- Spine of a small fan motor: it holds two ball bearings in line and carries the stator.
- Datum: the tube's outlet end, distances along the axis.
- Bearings: 3 x 8 x 4 mm, outer faces at 0 and 23.8, slipped in from the ends with retaining compound. Only their outer rings may be touched; these are 6.8 across inside.
- Plastic frame moulded round it from 0 to 8.8; it must neither turn nor pull out.
- Stator bore 10.04, glued on from 8.8 to 20.8, passed over the far end.
- A collar on the rotor runs 0.4 beyond the far end and strikes it under a knock.
- Shaft 3 mm, 8,500 rpm, motor up to 10 W.
- 200,000 a year.

True alignment of the two bearings decides noise and life, so the tube is turned from C360 brass bar, which cuts fast and is not magnetic. The far seat is turned with the outside. The part is then held by that finished outside for the second seat.

The outside is 10 mm, a slip fit in the stator. Each seat is 8.02 mm across and 4 mm deep, which leaves a film of retaining compound round the bearing. Between them the bore narrows to 7 mm. The shoulders are thus 0.5 mm wide and touch only the outer rings.

A groove 1 mm wide and 0.4 mm deep lies within the moulded length and stops the tube from pulling out; a straight knurl from 4.8 to 7.8 mm, on both sides of the groove, stops it from turning. Both sit clear of the bearing seats, where the wall is only 1 mm. With a plain outside, only the plastic's grip would keep the tube from turning. The knurl has 52 notches 0.25 mm deep, at a pitch of 0.6 mm. It is rolled before the tube is bored, on a band turned to 9.8 mm, so that its crests come up to the 10 mm outside.

A 0.3 mm chamfer at the far end leads the stator on.

The part in CadQuery (millimetres):

```python
"""Bearing tube. A groove and a knurl, between the bearing seats, key it in the frame.
Z counts from the fan's outlet face, which lies 3.2 below the tube's outlet end."""

import cadquery as cq

TUBE_D, TUBE_BORE, TUBE_Z, TUBE_TOP = 10, 7, 3.2, 27
TUBE_SEAT = 8.02  # the bearings slip in, with retaining compound
GROOVE_D = 9.2
GROOVE_Z = 9
GROOVE_W = 1
KNURL_Z, KNURL_L = 8, 3  # on both sides of the groove
KNURL_TEETH, KNURL_DEPTH = 52, 0.25  # a pitch of 0.6
BEARING_W = 4

outside, seat, bore = TUBE_D / 2, TUBE_SEAT / 2, TUBE_BORE / 2
tube = (
    cq.Workplane("XZ")
    .polyline([
        (seat, TUBE_Z),
        (outside, TUBE_Z),
        (outside, GROOVE_Z),
        (GROOVE_D / 2, GROOVE_Z),
        (GROOVE_D / 2, GROOVE_Z + GROOVE_W),
        (outside, GROOVE_Z + GROOVE_W),
        (outside, TUBE_TOP),
        (seat, TUBE_TOP),
        (seat, TUBE_TOP - BEARING_W),
        (bore, TUBE_TOP - BEARING_W),
        (bore, TUBE_Z + BEARING_W),
        (seat, TUBE_Z + BEARING_W),
    ])
    .close()
    .revolve(360, (0, 0, 0), (0, 1, 0))
    .faces(">Z")
    .edges(cq.selectors.RadiusNthSelector(-1))
    .chamfer(0.3)
)

# Square bars, edge inward, cut the knurl's 90 degree notches
knurl = (
    cq.Workplane("XY", origin=(0, 0, KNURL_Z))
    .polarArray(outside, 0, 360, KNURL_TEETH)
    .polygon(4, 2 * KNURL_DEPTH)
    .extrude(KNURL_L)
)

result = tube.cut(knurl)
```
